For the small drawers in a writing desk we need the rear wall, 900 a year. The drawers hold pens and envelopes.

Heights are from the face that the drawer runs on. The two sides are 74 mm high and 291.3 mm apart, and each has an upright housing, 4.5 mm deep and 9.2 wide, over its full height. The drawer's bottom is 4 mm thick with its middle 10 mm up; it comes from the front and has to be held at its rear edge. Only the sides should touch the running face. The drawer is assembled with glue and lives in a heated room.

The housings fix the ends: a 9 mm plywood panel, 300.3 mm long, enters each side by 4.5 mm and has 0.2 mm of play for glue.

The bottom's rear edge sits in a groove in the front face, 4.2 mm high and 4.5 deep. That is half the thickness, so as much wood is left behind the groove as was taken out. About 5 mm of panel remains below the groove to carry the bottom, and this puts the lower edge 3 mm above the running face, so the back never drags. The top edge lies 5 mm below the sides.

With one straight groove and square edges, the panel is simply grooved and cut from sheet. It needs no finish inside a drawer.

The part in CadQuery (millimetres):

```python
"""Small back."""

import cadquery as cq

WIDTH = 1000
PANEL = 18
FIT = 0.2  # play in a glued housing
INNER = WIDTH / 2 - PANEL
INSERT_T = 9
THIN = 6
SHELF_H = 84
BAY = (2 * (INNER - INSERT_T) - 2 * THIN) / 3
PLAY = 1
SMALL = dict(w=BAY - 2 * PLAY, h=SHELF_H - INSERT_T - PLAY,
             wall=9, bottom=4, groove=10)  # box
GROOVE = 4.5
REAR_T = 9

d = SMALL

span = d["w"] - 2 * (d["wall"] - GROOVE)
low = d["groove"] - d["bottom"] / 2 - 5
high = d["h"] - 5
slot = d["bottom"] + FIT

groove = (
    cq.Workplane("XY", origin=(0, 0, d["groove"]))
    .box(span, GROOVE, slot, centered=(True, False, True))
)

result = (
    cq.Workplane("XY", origin=(0, 0, low))
    .box(span, REAR_T, high - low, centered=(True, False, False))
    .cut(groove)
)
```
